A fuse link under tension holds this lever down; when the link melts, the lever must turn and let the fuse tube fall. Its pin, 4 mm thick, sits in a fork with a 13 mm slot. Measured from the pin with the tube shut and upright directions taken from the post, a fixed catch faces it 20.5 mm behind, with its lower edge 35.7 mm up; 4 mm of overlap is wanted, and the catch pushes back with 60 N. Contact leaves with a crown of 3.8 mm radius, centred 30.7 mm behind and 5.9 mm up, press with 54 N and must not turn it. The tube leans 10° forward; in its frame a rest lies 7 mm above the pin, 32 to 35 mm in front, the floor of the fork's slot stands 7.25 mm in front, from 1 to 5.5 mm below the pin, and the link's 5 mm cord runs down the tube 51 mm in front. The lever carries 100 A and may turn 18°. Yearly: 20,000.

The leaves' force must pass through the pin, so the land they touch is an arc of 27.5 mm radius about it, 20 mm wide. Through the 10° of turn that free the nose, only their friction gives a moment.

The catch alone turns the lever: 60 N × 38 mm, held by 45 N in the link at 51 mm. The nose tops out at 39.7 mm for the 4 mm overlap. About 10° of turn frees it, and a heel below the pin stops it at 18°.

Brass, investment cast, carries the current and takes the shape in one piece. The contact face is then polished. The body is 12 mm wide, and its upright plate is 4.5 mm thick and narrows from 24 mm to 14 mm at the nose. The cord lies over the tail, is clamped by an M6 screw on a 15 mm seat, and bends down over a tip of 2.5 mm radius.

The model, in CadQuery:

```python
"""Rocker."""

from math import cos, radians, sin, tan
import cadquery as cq

POST_Z = 47
POST_L = 325
CUSHION_T = 3
BLEND, SMALL_BLEND = 1, 0.6  # corners of the castings
ARM_Z = POST_Z + POST_L + CUSHION_T
ARM_T = 6
PIN_RISE = 3
LATCH = 4
ROCKER_PIN = (4, 3, 6.5)
RUN_PLAY = 0.3
HINGE_X = 105
HINGE_Z = 26.5
LEAN, OFFSET = 10, 18
PLATE_W, PLATE_T = 24, 4.5
PIVOT = (-53.5, 318.5)
EYE_R = 6
ROCKER_W = 12
ROCKER_TOP = 15
ROCKER_REST = 7
ROCKER_HEEL = 5
UPPER_FACE, PLATE_FOOT, PLATE_SHOULDER, NOSE_W = -25, -7, 26, 14
LAND_R, LAND_W, LAND_FOOT = 27.5, 20, 0  # contact land, round about the pin so that the leaves do not turn the rocker
CLAMP_X = 18.5
CLAMP_D = 15
LINK_SCREW = 6
TIP_R, TIP_SLOPE = 2.5, 10
LINK_X = -2.5
LINK_D = 5
HOOD_Z = ARM_Z + ARM_T + PIN_RISE
CARRIER = cq.Location((HINGE_X, 0, HINGE_Z), (0, LEAN, 0)) * cq.Location((OFFSET, 0, 0))
ROCKER_AT = (CARRIER * cq.Location((PIVOT[0], 0, PIVOT[1]))).toTuple()[0]
NOSE_TOP = HOOD_Z + LATCH / 2 - ROCKER_AT[2]
TIP_AT = (LINK_X - LINK_D / 2 - TIP_R - PIVOT[0], ROCKER_REST + TIP_R)


def polar(length, angle):
    return length * cos(radians(angle)), length * sin(radians(angle))


def lean(body):
    return body.rotate((0, 0, 0), (0, 1, 0), -LEAN)


def contact_plate(face, corners):
    """An upright plate with round corners, in a frame that leans with the tube."""
    plate = (
        cq.Workplane("YZ", origin=(face, 0, 0))
        .polyline(corners + [(-y, z) for y, z in corners[::-1]])
        .close()
        .extrude(PLATE_T)
        .edges("|X")
        .fillet(3)
    )
    return lean(plate)


tip_x, tip_z = polar(TIP_R, 90 - TIP_SLOPE)
TIP_TOP = (TIP_AT[0] + tip_x, TIP_AT[1] + tip_z)
SLOPE_X = TIP_TOP[0] - (ROCKER_TOP - TIP_TOP[1]) / tan(radians(TIP_SLOPE))
machined = True

arm = (
    cq.Workplane("XZ")
    .moveTo(*TIP_TOP)
    .lineTo(SLOPE_X, ROCKER_TOP)
    .lineTo(-11, ROCKER_TOP)
    .lineTo(-26, 18)
    .lineTo(-22.5, -1)
    .lineTo(0, 1.5)
    .lineTo(30, ROCKER_REST)
    .lineTo(TIP_AT[0], ROCKER_REST)
    .threePointArc((TIP_AT[0] + TIP_R, TIP_AT[1]), TIP_TOP)
    .close()
    .extrude(ROCKER_W / 2, both=True)
)
eye = cq.Workplane("XZ").circle(EYE_R - 0.5).extrude(ROCKER_W / 2, both=True)
# stop heel
heel = (
    cq.Workplane("XZ")
    .polyline([(0, -ROCKER_HEEL), (EYE_R, -ROCKER_HEEL), (EYE_R - 1, 4), (0, 4)])
    .close()
    .extrude(ROCKER_W / 2, both=True)
)
plate = contact_plate(
    UPPER_FACE,
    [
        (PLATE_W / 2, PLATE_FOOT),
        (PLATE_W / 2, PLATE_SHOULDER - 7),
        (NOSE_W / 2 + 1, PLATE_SHOULDER + 2),
        (NOSE_W / 2, NOSE_TOP),
    ],
)

# blend all round the arm where it meets the plate
part = (
    arm.union(eye)
    .union(heel)
    .union(plate)
    .edges(cq.selectors.BoxSelector((-25, -6.5, -1.5), (-20, 6.5, 18.5), boundingbox=True))
    .fillet(BLEND)
)

land = (
    cq.Workplane("XZ")
    .circle(LAND_R)
    .extrude(LAND_W / 2, both=True)
    .intersect(
        cq.Workplane("XY", origin=(UPPER_FACE - LAND_R, 0, LAND_FOOT))
        .box(LAND_R, LAND_W, LAND_R, centered=(False, True, False))
    )
    .edges("|Y")
    .edges("<X")
    .fillet(1.5)
)
land_root = (
    UPPER_FACE * cos(radians(LEAN)) - LAND_FOOT * sin(radians(LEAN)),
    0,
    UPPER_FACE * sin(radians(LEAN)) + LAND_FOOT * cos(radians(LEAN)),
)
part = (
    part.union(lean(land))
    .edges(cq.selectors.NearestToPointSelector(land_root))
    .fillet(SMALL_BLEND)
)

# seat for the link's loop
part = part.union(
    cq.Workplane("XY", origin=(CLAMP_X, 0, ROCKER_REST))
    .circle(CLAMP_D / 2)
    .extrude(ROCKER_TOP - ROCKER_REST)
)

if machined:
    part = part.cut(
        cq.Workplane("XY", origin=(CLAMP_X, 0, 0)).circle(LINK_SCREW / 2).extrude(ROCKER_TOP + 1)
    )
    part = part.cut(
        cq.Workplane("XZ").circle((ROCKER_PIN[0] + RUN_PLAY) / 2).extrude(ROCKER_W / 2, both=True)
    )

result = part
```
